- Top of a mobile robot: a level rear part for a 15 kg payload (150 N), and a front part sloping down 20°.
- Datum, mm: middle of the line where they meet. R runs back on the level, F forward on the slope.
- M3 screws into side panels: (±103, R13), (±103, R132), (±130, F101), (±148.5, F166); into the nose (±61, F196); into the tail (±51, R147).
- Outline, set by the panels below: corners at (±110, R156), (±110, 0), (±160, F181), (±106, F204).
- Camera base rises from below at F50: 93 wide, round in front, square 42.5 behind its centre. It widens underneath.
- Screen at F143: glass 70 × 50, screws at x −67 and 76, 22 mm button at x 53, lamp at x −49.
- M6 microphone (−58.5, F182).
- Upward-looking sensor: 31 mm view at R91, M2.5 screws 45 square about R81.
- Lamps, 17 mm, (±83, F39), screws 24 apart. Antennas, 9 mm, hinged below the lid, pass it at (37, R34) and (−42, R34).
- Twelve spare holes for M2 screws: (±62, R45.5), (±103, R45.5), (±83, R63), (±62, R87), (±103, R87), (±83, R105).
- Indoors; 100 a year.

The payload sets the thickness. I treat the level part as a beam across the 206 mm between its side screws: 150 N in the middle gives 7,725 N mm. Through the sensor's opening 125 mm of width is left. At 2 mm the stress is 93 MPa; at 1.2 mm it would be 257, above the 193 MPa yield of 5052-H32.

One laser-cut sheet with a single bend makes both surfaces, and the bend stiffens the front of the payload area. All openings are cut in the flat.

The camera opening is 95 mm wide, 1 mm clear of the base on each side. The base is wider below, so the lid has to go on from above, over the camera. The antenna openings are slots of 29 × 16 mm, because those antennas are hinged and lean. Twelve screws hold the edge down all round. Grey powder coat finishes it.

CAD program (CadQuery, mm):

```python
"""Lid, in its place on the robot: the nose points to -y, +x is the left, z is up.

The brief's datum lies at (0, -8, 252), and R runs to +y.
Distances on SLOPE run up from the front edge, which is at F204.
"""

from math import atan2, cos, hypot, sin, tan
import cadquery as cq

SIDES = (-1, 1)
LID_T = 2
CLEAR = {2: 2.4, 2.5: 2.9, 3: 3.4}  # clearance holes
NOSE_X, NOSE_Y = 106, -200
CHEEK_X, CHEEK_Y = 160, -178
DECK_X, DECK_FRONT, DECK_REAR = 110, -8, 148
BROW_Z = 182
DECK_Z = 252
DECK_SIDE_SCREWS, DECK_REAR_SCREW = [(103, 5), (103, 124)], (51, 139)
SLOPE_SIDE_SCREWS, SLOPE_FRONT_SCREW = [(130, 103), (148.5, 38)], (61, 8)
DECK_HOLES = [(83, 97), (62, 79), (103, 79), (83, 55), (62, 37.5), (103, 37.5)]
ANTENNA_SLOT_AT, ANTENNA_SLOT = (36, 28), (29, 16)
LOCALIZER_Y, LOCALIZER_EYE, LOCALIZER_SCREWS, LOCALIZER_HOLE = 73, 10, 45, 31
SCREEN_S = 61
SCREEN_WINDOW = (73, 56)
SCREEN_X = 4.5
SCREEN_SCREWS = 143
BUTTON_X, BUTTON_D, PILOT_LAMP_X = 53, 22, -49
MICROPHONE_AT = (-58.5, 22)
LAMP_AT = (83, 165)
LAMP_D = 17
LAMP_SCREWS = 24
CAMERA_S = 154
OPENING = (47.5, 45, 31)

RUN, RISE = DECK_FRONT - NOSE_Y, DECK_Z - BROW_Z
SLOPE_LENGTH, TILT = hypot(RUN, RISE), atan2(RISE, RUN)
BEND_R = LID_T  # inside radius
SETBACK = (BEND_R + LID_T) * tan(TILT / 2)  # from the sharp corner to the start of the bend

DECK = cq.Plane(origin=(0, 0, DECK_Z), xDir=(1, 0, 0), normal=(0, 0, 1))
SLOPE = cq.Plane(origin=(0, NOSE_Y, BROW_Z), xDir=(1, 0, 0), normal=(0, -RISE, RUN))


def twins(*spots):
    return [(s * x, y) for x, y in spots for s in SIDES]


def pair(x, y, apart):
    return [(x + s * apart / 2, y) for s in SIDES]


def on_bend(r, angle):
    """The point (y, z) at that radius of the bend, at that angle forward of upright."""
    return (DECK_FRONT + SETBACK - r * sin(angle), DECK_Z - LID_T - BEND_R + r * cos(angle))


LAMP_SEATS = [seat for x, y in twins(LAMP_AT) for seat in pair(x, y, LAMP_SCREWS)]
LOCALIZER_SEATS = [
    (i * LOCALIZER_SCREWS / 2, LOCALIZER_Y + j * LOCALIZER_SCREWS / 2) for i in SIDES for j in SIDES
]

# The sloping plate
cheek_s = (CHEEK_Y - NOSE_Y) * SLOPE_LENGTH / RUN
top_s = SLOPE_LENGTH - SETBACK
top_x = DECK_X + (CHEEK_X - DECK_X) * SETBACK / (SLOPE_LENGTH - cheek_s)
brow = [(NOSE_X, 0), (CHEEK_X, cheek_s), (top_x, top_s)]
brow += [(-x, y) for x, y in brow[::-1]]
slope_outline = cq.Sketch().polygon(brow + brow[:1]).vertices("not >Y").fillet(3)
window = cq.Sketch().rect(*SCREEN_WINDOW).vertices().fillet(1)
r, rear, corner = OPENING

slope = (
    cq.Workplane(SLOPE)
    .placeSketch(slope_outline)
    .extrude(-LID_T)
    # camera opening: round in front, square with round corners behind
    .moveTo(-r, CAMERA_S)
    .threePointArc((0, CAMERA_S - r), (r, CAMERA_S))
    .lineTo(r, CAMERA_S + rear - corner)
    .tangentArcPoint((-corner, corner))
    .lineTo(corner - r, CAMERA_S + rear)
    .tangentArcPoint((-corner, -corner))
    .close()
    .cutBlind(-2 * LID_T)
    .pushPoints([(0, SCREEN_S)])
    .placeSketch(window)
    .cutBlind(-2 * LID_T)
    .pushPoints([(BUTTON_X, SCREEN_S)])
    .hole(BUTTON_D + 2)
    .pushPoints([(PILOT_LAMP_X, SCREEN_S), MICROPHONE_AT])
    .hole(6.4)
    .pushPoints(twins(LAMP_AT))
    .hole(LAMP_D + 0.5)
    .pushPoints(twins(*SLOPE_SIDE_SCREWS, SLOPE_FRONT_SCREW) + pair(SCREEN_X, SCREEN_S, SCREEN_SCREWS))
    .hole(CLEAR[3])
    .pushPoints(LAMP_SEATS)
    .hole(CLEAR[2])
)

# The level plate
deck_front = DECK_FRONT + SETBACK
deck = (
    cq.Workplane(DECK)
    .moveTo(0, (deck_front + DECK_REAR) / 2)
    .rect(2 * DECK_X, DECK_REAR - deck_front)
    .extrude(-LID_T)
    .edges("|Z and >Y")
    .fillet(2)
    .pushPoints(twins(ANTENNA_SLOT_AT))
    .slot2D(*ANTENNA_SLOT)
    .cutBlind(-2 * LID_T)
    .pushPoints([(0, LOCALIZER_Y + LOCALIZER_EYE)])
    .hole(LOCALIZER_HOLE)
    .pushPoints(twins(*DECK_SIDE_SCREWS, DECK_REAR_SCREW))
    .hole(CLEAR[3])
    .pushPoints(LOCALIZER_SEATS)
    .hole(CLEAR[2.5])
    .pushPoints(twins(*DECK_HOLES))
    .hole(CLEAR[2])
)

# The bend between them
outer_r = BEND_R + LID_T
bend = (
    cq.Workplane("YZ", origin=(-DECK_X, 0, 0))
    .moveTo(*on_bend(outer_r, TILT))
    .threePointArc(on_bend(outer_r, TILT / 2), on_bend(outer_r, 0))
    .lineTo(*on_bend(BEND_R, 0))
    .threePointArc(on_bend(BEND_R, TILT / 2), on_bend(BEND_R, TILT))
    .close()
    .extrude(2 * DECK_X)
)

result = slope.union(bend).union(deck)
```
